The tachogenerator's stator needs a holder between a motor's brake barrel and the spacer behind it. Zero is the barrel's end face, rearward positive; angles from the top.

The barrel is 126 outside and 116 inside, with room for a spigot 5.5 long. The spacer starts at 4.5, also with a 116 bore. The stator stack is 69.9 across and lies from 0.2 to 10.2; its winding heads are 63 across and stand out 5 at each end. A 3 mm pin, half in the stack's rim at 200°, clocks it. A ring clamps the stack from behind with three M3 threads on a 77 circle at 20, 140 and 260°.

Four M5 tie screws pass on a 105 circle, diagonal, and two M4 screws at 90 and 270° fix the holder. A harness plug, 20 x 4.5, must pass at -26°.

The magnet inside runs with a 0.5 mm gap. IP65 outside. 2,500 a year.

With a 0.5 mm magnet gap, centring decides the shape: both spigots and the stator seat are turned on one A356 casting. Gravity die casting gives a blank near the final ring.

The 70 mm seat has its floor at 0.2 and its mouth at 10, so the 10 mm stack stands 0.2 proud and the clamp ring presses on it. Below the seat a 66 bore lets the winding head through and leaves a 2 mm ledge. A 3.1 mm hole on the seat's edge takes half of the clocking pin.

Each spigot has a groove for a 1.5 mm O-ring. The harness slot is 22 x 9, centred 49.5 from the axis; it passes the plug and still leaves 2.4 mm of wall under the O-ring grooves.

CAD program (CadQuery, mm):

```python
"""Tacho carrier."""

from math import cos, radians, sin, tan
import cadquery as cq

SPIGOT_PLAY = 0.08
NIP = 0.2  # what the clamped stack stands proud of its seat
LEAD_IN = 0.5
O_GROOVE_W = 2
O_GROOVE_DEPTH = 1.15
TAP_DRILL = {2.5: 2.05, 3: 2.5, 4: 3.3, 5: 4.2, 6: 5, 8: 6.8}
CLEARANCE = {2.5: 2.9, 3: 3.4, 4: 4.5, 5: 5.5, 6: 6.6}  # ISO 273 medium
DRILL_POINT = 0.5 / tan(radians(59))
DIAGONALS = (45, 135, 225, 315)
BARREL_D = 126
COVER_SPIGOT_D, COVER_SPIGOT_L = 116, 5.5
TIE_CIRCLE = 105
CARRIER_ANGLES = (90, 270)
FEEDBACK_ANGLE = -26
CARRIER_RIM = 4.5
CARRIER_END = CARRIER_RIM + COVER_SPIGOT_L
TACHO_D = 70
TACHO_SHEETS = 20
TACHO_SHEET_T = 0.5
TACHO_L = TACHO_SHEETS * TACHO_SHEET_T
TACHO_PIN_ANGLE = 200
TACHO_PIN_SEAT = 3.1
TACHO_FLOOR = CARRIER_END + NIP - TACHO_L
HARNESS_R = 49.5
WINDOW_W = 9
WINDOW_L = 22
CLAMP_BORE = 66
POST_CIRCLE = 77
POST_ANGLES = (20, 140, 260)
POST_TAP = (3, 7.5, 9.5)


def polar(r, angle, z=0):
    return (r * cos(radians(angle)), r * sin(radians(angle)), z)


def around(circle, angles, z=0):
    return [polar(circle / 2, a, z) for a in angles]


def turned(profile):
    """A solid of revolution about Z from (diameter, z) points."""
    points = [(d / 2, z) for d, z in profile]
    return cq.Workplane("XZ").polyline(points).close().revolve(360, (0, 0, 0), (0, 1, 0))


def ring(bore, outside, start, end):
    """The profile of a plain ring."""
    return [(bore, start), (outside, start), (outside, end), (bore, end)]


def tapped(thread, depth, drilled):
    """A tapped hole that runs down from the origin and ends in the drill's point."""
    core = TAP_DRILL[thread]
    return turned([(0, 0), (thread, 0), (thread, -depth), (core, -depth), (core, -drilled),
                   (0, -drilled - DRILL_POINT * core)])


def o_groove(d, middle):
    return ring(d - 2 * O_GROOVE_DEPTH, d + 1, middle - O_GROOVE_W / 2, middle + O_GROOVE_W / 2)


def spigot(d, root, tip):
    """From the shoulder to the chamfered tip."""
    d -= SPIGOT_PLAY
    return [(d, root), (d, tip - LEAD_IN * (1 if tip > root else -1)), (d - 2 * LEAD_IN, tip)]


def mouth(d, face, floor, lead=LEAD_IN):
    """A bore from its chamfered mouth to its floor."""
    return [(d + 2 * lead, face), (d, face + lead * (1 if floor > face else -1)), (d, floor)]


CARRIER_FRONT = [(BARREL_D, CARRIER_RIM - 0.8), (BARREL_D, 0.3), (BARREL_D - 0.6, 0), *spigot(COVER_SPIGOT_D, 0, -COVER_SPIGOT_L)]
CARRIER_REAR = [(BARREL_D - 1.6, CARRIER_RIM), *spigot(COVER_SPIGOT_D, CARRIER_RIM, CARRIER_END)]
CARRIER_BORE = [*mouth(TACHO_D, CARRIER_END, TACHO_FLOOR), (CLAMP_BORE, TACHO_FLOOR), (CLAMP_BORE, -COVER_SPIGOT_L)]
CARRIER_GROOVES = (-COVER_SPIGOT_L / 2, CARRIER_RIM + COVER_SPIGOT_L / 2)

part = turned([*CARRIER_FRONT[::-1], *CARRIER_REAR, *CARRIER_BORE])
for z in CARRIER_GROOVES:
    part = part.cut(turned(o_groove(COVER_SPIGOT_D, z)))

part = (
    part.copyWorkplane(cq.Workplane("XY", origin=(0, 0, CARRIER_END)))
    .pushPoints(around(TIE_CIRCLE, DIAGONALS))
    .hole(CLEARANCE[5])
    .pushPoints(around(TIE_CIRCLE, CARRIER_ANGLES))
    .hole(CLEARANCE[4])
    .pushPoints([polar(HARNESS_R, FEEDBACK_ANGLE)])
    .slot2D(WINDOW_L, WINDOW_W, FEEDBACK_ANGLE + 90)
    .cutBlind(-2 * CARRIER_END)
    .pushPoints([polar(TACHO_D / 2, TACHO_PIN_ANGLE)])
    .hole(TACHO_PIN_SEAT, CARRIER_END - TACHO_FLOOR)
)

post_hole = tapped(*POST_TAP)
for point in around(POST_CIRCLE, POST_ANGLES, CARRIER_END):
    part = part.cut(post_hole.translate(point))

result = part
```
